- Purpose: a loose coloured sleeve that fills the bare length of a rod between two connectors in a toy robot. Two of them fill one gap.
- Rod: 3.8 mm diameter. A child slides the sleeves on before snapping the rod in.
- Gap: 14.9 mm from one connector's tips to the other's, along the rod.
- Beside the rod, the flat flank of the motor unit stands 2.95 mm from the rod's axis.
- No load beyond handling; it may turn freely.
- 700,000 a year, so cycle time counts.

Two sleeves in 14.9 mm gives 7.4 mm each, with 0.1 mm to spare. The bore is 3.9 mm, which slides over the rod without rattling much. The motor unit's flank limits the outside: 5.8 mm diameter leaves 0.05 mm and a wall of 0.95 mm, thin enough to cool quickly at this volume.

ABS will do, as nothing here has to spring. The sleeve is moulded over two core pins that meet inside, with the parting line round the middle. The outside is therefore widest there and drafts 0.6 degrees toward both ends, and it has no right way round for the child. A 0.1 mm lead-in at each end of the bore helps the rod find it.

The model, in CadQuery:

```python
"""Long spacer."""

import math
import cadquery as cq

SPACER_D = 5.8
SPACER_BORE = 3.9
LONG_SPACER = 7.4
DRAFT = 0.6


def slope(depth, degrees=DRAFT):
    return depth * math.tan(math.radians(degrees))


inside = SPACER_BORE
outside = SPACER_D
length = LONG_SPACER

r = outside / 2
bore = inside / 2

result = (
    cq.Workplane("XZ")
    .polyline([
        # outside, widest at its middle
        (r - 0.15, 0),
        (r - slope(length / 2), 0.15),
        (r, length / 2),
        (r - slope(length / 2), length - 0.15),
        (r - 0.15, length),
        # bore, with a lead-in at both ends
        (bore + 0.1, length),
        (bore, length - 0.1),
        (bore, 0.1),
        (bore + 0.1, 0),
    ])
    .close()
    .revolve(360, (0, 0, 0), (0, 1, 0))
)
```
